Design the tube that guides a robot's balancer rod, 45 mm thick, as it slides 347 mm at up to 0.3 m/s. Lengths count inward from the outer face of the balancer's front cap. The cap has a 70 mm bore, 62 mm long, with a flat face at its inner end. Two self-lubricating bushes, 45 x 55 x 50 mm, and a wiper, 45 x 55 x 7 mm, go into the guide. The rod is joined to the arm up to 475 mm outside the cap, where small side loads act; they may put 4.5 kN on a bush. A spring with an inside of 184 mm surrounds the guide, and the rod's spring seat comes as near as 470 mm. Chips and mist reach the outer end. 1,500 a year.

Side loads far out on the rod call for bushes far apart. The guide is 400 mm long, with a bush at each end and 343 mm between their middles. A side load at the joint then loads the outer bush, the worse of the two, about 2.5 times: (475 + 375) / 343. If the guide were no longer than the cap's bore, it would hold one bush and the rod could tilt. The spring seat still stays 70 mm away.

At 4.5 kN a bush sees 4,500 / (45 x 50) = 2 MPa.

It is turned from S355 tube. The outer 62 mm measure 70.08 mm, for a press fit in the cap. Behind them the tube is 74 mm, and this step stops against the cap's inner face. Both bush seats are 55 mm, the outer one 57 mm deep so that the wiper fits in front of its bush. Between them the bore is 50 mm, clear of the rod. The press seat and a band round the tube's inner end are ground first, in one holding between centres. The tube then runs on these two, true to 0.02 mm, while each bush seat is ground from its own end, so that all three seats line up.

The model, in build123d:

```python
"""Rod guide."""

import math
from collections import namedtuple
from functools import cache
from build123d import *

SLIP = 0.04
PRESS = 0.08
LEAD_IN, SMALLEST_BORE = 0.5, 14  # narrower holes are only drilled, and have no lead-in
CONE_ANGLE = 30  # the long lead-in through a lip seal (ISO 6194) or into a spline
REAMING_STOCK = 0.1
BACKLASH = 0.05
PITCH = {3: 0.5, 4: 0.7, 5: 0.8, 6: 1, 8: 1.25, 10: 1.5, 12: 1.75, 16: 2, 20: 2.5}
WAYS = {"+X": (1, 0, 0), "-X": (-1, 0, 0), "+Y": (0, 1, 0), "-Y": (0, -1, 0), "+Z": (0, 0, 1), "-Z": (0, 0, -1)}
Holes = namedtuple("Holes", "name way level spots d depth kind pitch turn", defaults=("through", None, 0))
Turned = namedtuple("Turned", "outside inside grooves taps keyseats keyways holes cones funnels splines undercuts socket teeth", defaults=((),) * 10 + (None, None))
CENTRE = (0, 0)


def polar(radius, angle, about=CENTRE):
    return (about[0] + radius * math.cos(math.radians(angle)), about[1] + radius * math.sin(math.radians(angle)))


def evenly(count, first=0.0):
    return tuple(first + 360 * k / count for k in range(count))


def oblong(u0, u1, v0, v1, radius=0):
    return ((u0, v0, radius), (u1, v0, radius), (u1, v1, radius), (u0, v1, radius))


def socket_bore(teeth):
    """The bore in which a spline is broached."""
    return round(teeth.module * (teeth.count - 1.2), 1)


GUIDE_D = 70
GUIDE_L = 400
GUIDE_SEAT_L = 62
GUIDE_BORE = 50
BUSH_D = 55
BUSH_L = 50
WIPER_L = 7
ROD_GUIDE = Turned(((GUIDE_D + 4, -GUIDE_L, -GUIDE_SEAT_L), (GUIDE_D + PRESS, -GUIDE_SEAT_L, 0)),
                   ((BUSH_D, -GUIDE_L, BUSH_L - GUIDE_L), (GUIDE_BORE, BUSH_L - GUIDE_L, -BUSH_L - WIPER_L), (BUSH_D, -BUSH_L - WIPER_L, 0)))


def point(way, level, spot):
    """The point at that level along the axis, with spot as its other two coordinates."""
    u, v = spot[:2]
    return Vector(*{"X": (level, u, v), "Y": (u, level, v), "Z": (u, v, level)}[way[-1]])


def face_at(way, level=0, spot=CENTRE):
    return Plane(point(way, level, spot), x_dir=(0, 1, 0) if way[-1] == "X" else (1, 0, 0), z_dir=WAYS[way])


def on(way, level=0, spot=CENTRE):
    return face_at(way, level, spot).location


def profile(outline):
    """A sketch through the corners (u, v) or (u, v, radius)."""
    area = sum(a[0] * b[1] - a[1] * b[0] for a, b in zip(outline, (*outline[1:], outline[0])))
    with BuildSketch() as sketch:
        Polygon(*[corner[:2] for corner in (outline if area > 0 else outline[::-1])], align=None)
        for u, v, *radius in outline:
            if radius and radius[0]:
                fillet(sketch.vertices().sort_by_distance((u, v, 0))[0], radius[0])
    return sketch.sketch


def slab(axis, start, end, outline, draft=0.0):
    """An outline extruded along an axis, narrowing toward its end by the draft."""
    plane = face_at(("+" if end > start else "-") + axis, start)
    flat = [(*tuple(plane.to_local_coords(point(axis, start, corner)))[:2], *corner[2:]) for corner in outline]
    with BuildPart() as part:
        extrude(profile(flat), abs(end - start), taper=draft)
    return part.part.moved(plane.location)


def barrel(axis, outline, spot=CENTRE):
    """An outline of (radius, level) corners revolved about an axis through the spot."""
    with BuildPart() as part:
        revolve(Plane.XZ * profile(outline), Axis.Z)
    return part.part.moved(on("+" + axis, 0, spot))


def boss(axis, start, end, d, spot=CENTRE, draft=0.0, edge=0):
    narrow = abs(end - start) * math.tan(math.radians(draft))
    return barrel(axis, ((0, start), (d / 2, start), (d / 2 - narrow, end, edge), (0, end)), spot)


def sleeve(bore, d, start, end, edge=0):
    return barrel("Z", oblong(bore / 2, d / 2, start, end, edge))


def tap_drill(d, pitch=None):
    return round(d - (pitch or PITCH[d]) + 0.01, 1)


def drill_point(d):
    return d / 2 / math.tan(math.radians(59))


def drilled(*patterns):
    """What drills, taps and reamers take out."""
    cuts = []
    for holes in patterns:
        r, depth = holes.d / 2, holes.depth
        if holes.kind == "tapped":
            core, deep = tap_drill(holes.d, holes.pitch), depth + 3 * (holes.pitch or PITCH[holes.d])
            end = ((r, -depth), (core / 2, -depth), (core / 2, -deep), (0, -deep - drill_point(core)))
        elif holes.kind == "reamed blind":
            end = ((r, -depth), (r - REAMING_STOCK, -depth), (r - REAMING_STOCK, -depth - 1), (0, -depth - 1 - drill_point(holes.d - 2 * REAMING_STOCK)))
        elif holes.kind == "blind":
            end = ((r, -depth), (0, -depth - drill_point(holes.d)))
        else:
            depth += holes.kind != "flat"
            end = ((r, -depth), (0, -depth))
        tool = barrel("Z", ((0, 1), (r, 1), *end))
        cuts += [tool.moved(Rot(0, 0, holes.turn) * on(holes.way, holes.level, spot)) for spot in holes.spots]
    return cuts


def stepped(steps, cones=(), inside=False):
    """The (radius, z) line along steps of (diameter, from, to), with a lead-in or a cone at each free edge."""
    line, out, cones = [], -1 if inside else 1, dict(cones)

    def edge(d, z, neighbour, inward):
        if z in cones:
            return [(cones[z] / 2, z), (d / 2, z + inward * abs(d - cones[z]) / 2 / math.tan(math.radians(CONE_ANGLE)))]
        if inside and d < SMALLEST_BORE or neighbour and out * (d - neighbour[0]) <= 3 * LEAD_IN:
            return [(d / 2, z)]
        return [(d / 2 - out * LEAD_IN, z), (d / 2, z + inward * LEAD_IN)]

    for before, (d, start, end), after in zip((None, *steps), steps, (*steps[1:], None)):
        for z, neighbour, inward in ((start, before, 1), (end, after, -1)):
            line += [(d / 2, z)] if neighbour and out * (d - neighbour[0]) < 0 else edge(d, z, neighbour, inward)[::inward]
    return list(dict.fromkeys(line))


def bore_line(piece):
    """The (radius, z) line of a turned piece's inside; it lies on the axis where the piece is solid."""
    steps, z = [], piece.outside[0][1]
    for step in (*piece.inside, (None, piece.outside[-1][2], None)):
        steps += [(0, z, step[1])] * (step[1] > z) + [step] * (step[0] is not None)
        z = step[2]
    return stepped(steps, piece.funnels, inside=True)


def centre_taps(piece):
    ends = {"-Z": piece.outside[0][1], "+Z": piece.outside[-1][2]}
    return [Holes("end thread", way, ends[way], (CENTRE,), d, depth, "tapped") for d, way, depth in piece.taps]


def half_tooth(module, count, radius, backlash=BACKLASH):
    """Half the angle, in degrees, of a 20 degree involute tooth at that radius."""
    pitch_r = module * count / 2
    base_r = pitch_r * math.cos(math.radians(20))
    unwound = [math.tan(a) - a for a in (math.acos(base_r / max(r, base_r)) for r in (pitch_r, radius))]
    return math.degrees((math.pi * module / 2 - backlash) / (2 * pitch_r) + unwound[0] - unwound[1])


def flutes(teeth, left, right, root=()):
    """A groove between two curved flanks, once for each tooth."""
    with BuildPart() as groove:
        with BuildSketch(Plane.XY.offset(teeth.start)):
            with BuildLine():
                ThreePointArc(*left)
                ThreePointArc(*right)
                Line(left[-1], right[-1])
                Polyline(left[0], *root, right[0])
            make_face()
        extrude(amount=teeth.end - teeth.start, dir=(0, 0, 1))
    return [groove.part.moved(Rot(0, 0, angle)) for angle in evenly(teeth.count)]


def tooth_gaps(teeth):
    """What the hob takes out."""
    module, count = teeth.module, teeth.count
    pitch_r = module * count / 2
    root_r, tip_r = pitch_r - 1.25 * module, pitch_r + 1.2 * module
    foot_r = max(root_r, pitch_r * math.cos(math.radians(20)))
    flank = [(r, half_tooth(module, count, r, teeth.backlash)) for r in (foot_r, pitch_r, tip_r)]
    root = [polar(root_r, flank[0][1]), polar(root_r, 360 / count - flank[0][1])] if foot_r > root_r else []
    return flutes(teeth, [polar(r, a) for r, a in flank], [polar(r, 360 / count - a) for r, a in flank], root)


def socket_flank(teeth):
    """Radius and half angle of a broached groove, from just inside the bore to its bottom."""
    pitch_r = teeth.module * teeth.count / 2
    return [(r, half_tooth(teeth.module, teeth.count, r, -teeth.backlash)) for r in (socket_bore(teeth) / 2 - 0.1, pitch_r, pitch_r + 1.2 * teeth.module)]


def socket_grooves(teeth):
    """What the spline broach takes out."""
    return flutes(teeth, *([polar(r, side * a) for r, a in socket_flank(teeth)] for side in (-1, 1)))


def key_shape(key, d, z):
    """A parallel key as it lies in a shaft of that diameter, on the +x side."""
    with BuildPart() as part:
        with BuildSketch(face_at("+X", d / 2 - key.sunk, (0, z))):
            SlotOverall(key.length, key.width, rotation=90)
        extrude(amount=key.sunk + key.room - 0.3)
    return part.part


def keyway(key, d, start, end):
    return slab("Z", start, end, oblong(0, d / 2 + key.room, -(key.width + SLIP) / 2, (key.width + SLIP) / 2))


@cache
def turned(piece):
    """A turned piece along z, with its grooves, threads, key seats, holes, splines and teeth."""
    with BuildPart() as part:
        revolve(Plane.XZ * profile((*stepped(piece.outside, piece.cones), *bore_line(piece)[::-1])), Axis.Z)
        for d, start, end in piece.grooves:
            add(sleeve(d, d + 6, start, end), mode=Mode.SUBTRACT)
        for d, start, end in piece.undercuts:
            add(boss("Z", start, end, d), mode=Mode.SUBTRACT)
        for seat in piece.keyseats:
            add(key_shape(*seat), mode=Mode.SUBTRACT)
        for way in piece.keyways:
            add(keyway(*way), mode=Mode.SUBTRACT)
        if piece.taps or piece.holes:
            add(drilled(*centre_taps(piece), *piece.holes), mode=Mode.SUBTRACT)
        for spline in piece.splines:
            add(tooth_gaps(spline), mode=Mode.SUBTRACT)
        if piece.socket:
            add(socket_grooves(piece.socket), mode=Mode.SUBTRACT)
        if piece.teeth:
            add(tooth_gaps(piece.teeth), mode=Mode.SUBTRACT)
    return part.part


result = turned(ROD_GUIDE)
```
